Below the inner knee hinge of a leg orthosis, two air muscles end on a pair of short arms, and something has to carry those arms out from the side bar. The bar is flat and 19 mm wide, with two 4 mm rivets 35 mm apart along it. From the lower rivet, the upper arm rests on a face 70 mm up, square to the bar. An M6 bolt clamps both arms there, one above and one below, 28 mm out from the bar's face. A 3 mm spring pin at 19 mm keeps them from turning. The lower arm's tail comes within 14 mm of the bar. Together the muscles bend the piece by up to 22 N m. It is worn against clothing; three a year.

The arms need a shelf square to the bar, so I bend a 19 x 5 mm strip once. The leg is as wide as the bar and lies flat on it.

Bending is worst at the upper rivet hole, where 14.8 mm of width is left: 22,000 / (14.8 x 5² / 6) = 357 MPa. That rules out annealed stainless. I take 420, laser-cut, bent and drilled, then hardened.

The inside radius is 8 mm. The bend then ends 13 mm from the bar and leaves 1 mm to the lower arm's tail. The shelf reaches 38 mm, 10 mm past the bolt, and the leg runs 16 mm below the lower rivet. The bolt has a 6.4 mm hole. The pin's hole is 3 mm, so that the spring pin grips in it. The corners at both ends are rounded to 2 mm.

CAD program (build123d, mm):

```python
"""Medial anchor stem. x runs up the bar from the leg's lower end, 16 below the lower rivet; z runs out from the bar's face."""

from build123d import *

LATERAL, MEDIAL = -1, 1
RIVET_HOLE = 4.2
END_CORNER = 2
STEM_W, STEM_T, STEM_REACH, STEM_R = 19, 5, 38, 8
STEM_LEG = {LATERAL: 88, MEDIAL: 86}
STEM_RIVETS, STEM_BOLT = (16, 51), 28
ARMS_HOLE_D = 6.4
PIN_D = 3
PIN_AT = 9


def leg_places(t, r, lengths, angles, base=0):
    """The start of each straight leg of a bent strip: x along it, its underside on z = 0."""
    places = [Location()]
    for length, angle in zip(lengths, angles):
        centre = t + r if angle > 0 else -r
        places.append(places[-1] * Pos(length, 0, centre) * Rot(0, -angle, 0) * Pos(0, 0, -centre))
    return [places[base].inverse() * place for place in places]


def strip_section(t, r, lengths, angles, base=0):
    places = leg_places(t, r, lengths, angles, base)

    def at(k, x, z):
        point = (places[k] * Pos(x, 0, z)).position
        return point.X, point.Z

    with BuildSketch(Plane.XZ) as sketch:
        with BuildLine():
            for z in (0, t):
                for k, length in enumerate(lengths):
                    Line(at(k, 0, z), at(k, length, z))
                for k, angle in enumerate(angles):
                    RadiusArc(at(k, lengths[k], z), at(k + 1, 0, z), -(r + t - z) if angle > 0 else r + z)
            Line(at(0, 0, 0), at(0, 0, t))
            Line(at(-1, lengths[-1], 0), at(-1, lengths[-1], t))
        make_face()
    return sketch.sketch


def round_ended(bend, width, ends=(0, -1)):
    """A bent strip with the corners of its ends rounded."""
    places, lengths = leg_places(*bend), bend[2]
    with BuildPart() as part:
        extrude(strip_section(*bend), width / 2, both=True)
        corners = [(places[k] * Pos(lengths[k] if k else 0, way * width / 2, bend[0] / 2)).position for k in ends for way in (-1, 1)]
        fillet([edge for edge in part.edges() if any((edge.center() - corner).length < 0.01 for corner in corners)], END_CORNER)
    return part.part


def angle_bend(t, r, leg, reach):
    return t, r, (leg - r - t, reach - r - t), (90,)


STEM_BEND = {side: angle_bend(STEM_T, STEM_R, leg, STEM_REACH) for side, leg in STEM_LEG.items()}


def stem_pin(side):
    """Under the stem's flange."""
    return Pos(STEM_LEG[side] - STEM_T, 0, STEM_BOLT - PIN_AT) * Rot(0, 90, 0)


side = MEDIAL

with BuildPart() as part:
    add(round_ended(STEM_BEND[side], STEM_W))
    with Locations([(along, 0) for along in STEM_RIVETS]):
        Cylinder(RIVET_HOLE / 2, 20, mode=Mode.SUBTRACT)
    with Locations(Pos(STEM_LEG[side], 0, STEM_BOLT) * Rot(0, 90, 0)):
        Cylinder(ARMS_HOLE_D / 2, 20, mode=Mode.SUBTRACT)
    with Locations(stem_pin(side)):
        Cylinder(PIN_D / 2, 20, mode=Mode.SUBTRACT)

result = part.part
```
